- Stands upright at the left end of a microbalance's platform, shields the balance's leads there, and gives them a place to be tied.
- Platform: 15 mm thick. Its front corners are cut off by 15 mm, so the end face starts 15 mm behind the platform's front.
- Two M4 threads in that end face, 35 and 105 mm from the platform's front and 7.5 mm above its underside.
- The leads, 4 mm thick, also pass the cut-off corner, which should be covered from 50 mm above the platform's underside.
- The part may touch nothing but platform and leads, as the platform is isolated from vibration. The deck lies 14 mm below the platform.
- A hand may push its top edge with 20 N.
- Clean room air; one per system, 12 a year.

A flat plate is enough: it lies against the end face and rises past it. It is laser-cut from 3 mm aluminium sheet and powder-coated, with no bend.

The lower edge is level with the platform's underside, so the deck stays 14 mm away. The top is at 77 mm. A hand's 20 N there acts 62 mm above the platform's top; on a section 110 mm wide and 3 mm thick that makes 7.5 MPa.

The front edge starts where the end face starts, at 15 mm. Above the platform it leans forward to 15 mm ahead of the platform's front, and so covers the whole cut-off corner from 46 mm up. Two 4.5 mm holes take the M4 screws. Two eyes of 6 mm, 36 mm up, let cable ties through. All corners are rounded by 3 mm, as hands and leads pass them.

The model, in OpenSCAD:

```openscad
// Lead guard, drawn lying flat: x runs back from the platform's front, y up from the platform's underside, and the face z = 3 bears on the end face.
// Its front edge leans forward, over the platform's corner.

$fn = 96;
eps = 0.01;

M4_CLEAR = 4.5;
PLATFORM_T = 15;
GUARD_T = 3;
GUARD_FROM = 15;
GUARD_TO = 125;
GUARD_NOSE = -15;
GUARD_H = 77;
GUARD_R = 3;
GUARD_SCREWS = [for (x = [35, 105]) [x, PLATFORM_T / 2]];
GUARD_EYES = [for (x = [45, 95]) [x, 36]];
GUARD_EYE_D = 6;

// Rounds the outer and the inner corners alike.
module rounded(r) {
    offset(r = -r) offset(r = 2 * r) offset(delta = -r) children();
}

module bore(points, d, depth) {
    for (p = points)
        translate([p[0], p[1], -eps])
            cylinder(d = d, h = depth + 2 * eps);
}

module guard() {
    difference() {
        linear_extrude(height = GUARD_T)
            rounded(GUARD_R)
                polygon([
                    [GUARD_FROM, 0],
                    [GUARD_TO, 0],
                    [GUARD_TO, GUARD_H],
                    [GUARD_NOSE, GUARD_H],
                    [GUARD_FROM, PLATFORM_T]
                ]);
        bore(GUARD_SCREWS, M4_CLEAR, GUARD_T);
        bore(GUARD_EYES, GUARD_EYE_D, GUARD_T);
    }
}

guard();
```
